- A guard is needed at the back of a rover. It reaches over the rear bogie's beam and hangs down behind its pivot, so that rocks and hands don't catch the pivot or the slack cables beside it.
- Datum: the pivot axis on the rear panel's outer face; x forward, z up.
- Fixing place: panel and cross member, together 13.5 mm thick, with two 4.5 mm holes at y = 0, z = 59 and 72, reached from inside the box.
- The beam lies from x = -51 to -71. Its top edge is 42 mm above the axis, and it rolls 27° each way about it.
- The pivot's cap is 66 mm across and ends at x = -81; two screw heads on it end at x = -87.
- Two 11 mm cables leave the panel at y = ±55, z = 112. Their slack reaches back to about x = -94, where the rolling beam carries it between 46 and 106 mm to each side of the pivot; from there it runs out along the beam.
- Load: knocks and cable pull only, taken as 100 N sideways at the free end.
- Outdoors; two a year.

Clearance to the rolling beam sets the shape. At 27° the beam's edge rises to 42 / cos 27° + 5 × tan 27° = 49.7 mm under a 10 mm wide arm. The arm's underside is at 52 mm, which leaves 2.3 mm.

Behind the cap it turns down to 12 mm below the axis. Its inner face stands about 8 mm behind the screw heads.

It is one flat profile milled from 10 mm 6061 plate, so two a year need no bending or welding. The corners of the bend have 10 mm radii.

The foot is the plate's own edge, 26 mm high, with two M4 threads 12.5 mm deep for screws from inside the box. A 100 N knock at 111 mm, the back of the guard plate, makes 11.1 N m. Across half the foot's width, 5 mm, that pulls each screw with about 1.1 kN, which M4 bears.

There is also a 6.6 mm cross hole in the upper arm.

The arm alone would not guard enough. It is 10 mm wide, so it stops a large rock from behind, but it leaves 28 mm of the cap open on each side and the cables wholly beside it, within reach of hands and small rocks. So it carries a guard plate across the back of its hanging end, and must not go into service without it. The plate is a piece of its own, asked of the frame's designer: 3 mm 6061-T6, 230 mm wide, from z = -35 to 130, with 10 mm radii at its corners and two 4.5 mm holes for its screws. It reaches 115 mm to each side, past the slack's outer edge at 106 + 5.5 = 111.5 mm, and stands 14 mm behind the slack. Two M4 x 10 button screws hold it, 7 mm deep in threads that run through the arm's hanging end at z = -4 and 20. A 100 N push on the plate's side edge, 115 mm out, makes 11.5 N m and pulls each screw of the foot with 1.15 kN, which M4 bears too. The plate's own two screws sit in an edge of the same width and are pulled about as hard. Beside the arm the push bends the plate to about 185 MPa, even if only the 40 mm of its height that rest on the arm carry it; 6061-T6 yields at about 275 MPa.

The part in build123d (millimetres):

```python
"""Cable arm. Reaches over the rear bogie, and carries the plate that guards its pivot and the cables' slack from behind.
Drawn flat, its origin on the pivot axis at the panel's outer face: x forward, y up (the brief's z), z across from the middle of the arm."""

from build123d import *

CABLE_ARM = [(0, 52), (0, 78), (-66, 78), (-92, 60), (-108, 30), (-108, -12), (-96, -12), (-94, 34), (-80, 52)]
CABLE_ARM_T, CABLE_ARM_Z = 10, (59, 72)
GUARD_X, GUARD_SCREW_Z = -108, (-4, 20)  # the rear edge, where the guard plate seats, and its screws
PITCH = {2: 0.4, 3: 0.5, 4: 0.7, 5: 0.8, 6: 1, 8: 1.25}
X = Vector(1, 0, 0)
Z = Vector(0, 0, 1)
DOWN = (Align.CENTER, Align.CENTER, Align.MAX)


def facing(normal, points):
    """Places on a face, each with its z pointing out of the material."""
    return [Plane(origin=p, z_dir=normal).location for p in points]


def outline(points, plane=Plane.XY):
    return plane * Face(Wire.make_polygon(points))


def prism(face, z0, z1, mode=Mode.ADD):
    extrude(Pos(0, 0, z0) * face, z1 - z0, dir=Z, mode=mode)


def drilled(places, d, depth):
    with Locations(*places):
        Cylinder(d / 2, depth, align=DOWN, mode=Mode.SUBTRACT)


def tapped(places, m, depth):
    """Blind threads, the tap drill four pitches deeper."""
    drilled(places, m, depth)
    drilled(places, round(m - PITCH[m], 1), depth + 4 * PITCH[m])


with BuildPart() as arm:
    prism(outline(CABLE_ARM), -CABLE_ARM_T / 2, CABLE_ARM_T / 2)
    fillet([e for e in arm.edges().filter_by(Axis.Z) if e.center().X < -1 and e.center().Y > 0], 10)
    drilled([Pos(-62, 65, CABLE_ARM_T / 2)], 6.6, CABLE_ARM_T)
    tapped(facing(X, [(0, z, 0) for z in CABLE_ARM_Z]), 4, 12.5)
    drilled(facing(-X, [(GUARD_X, z, 0) for z in GUARD_SCREW_Z]), 4, 14)  # M4 right through, for the guard plate

result = arm.part
```
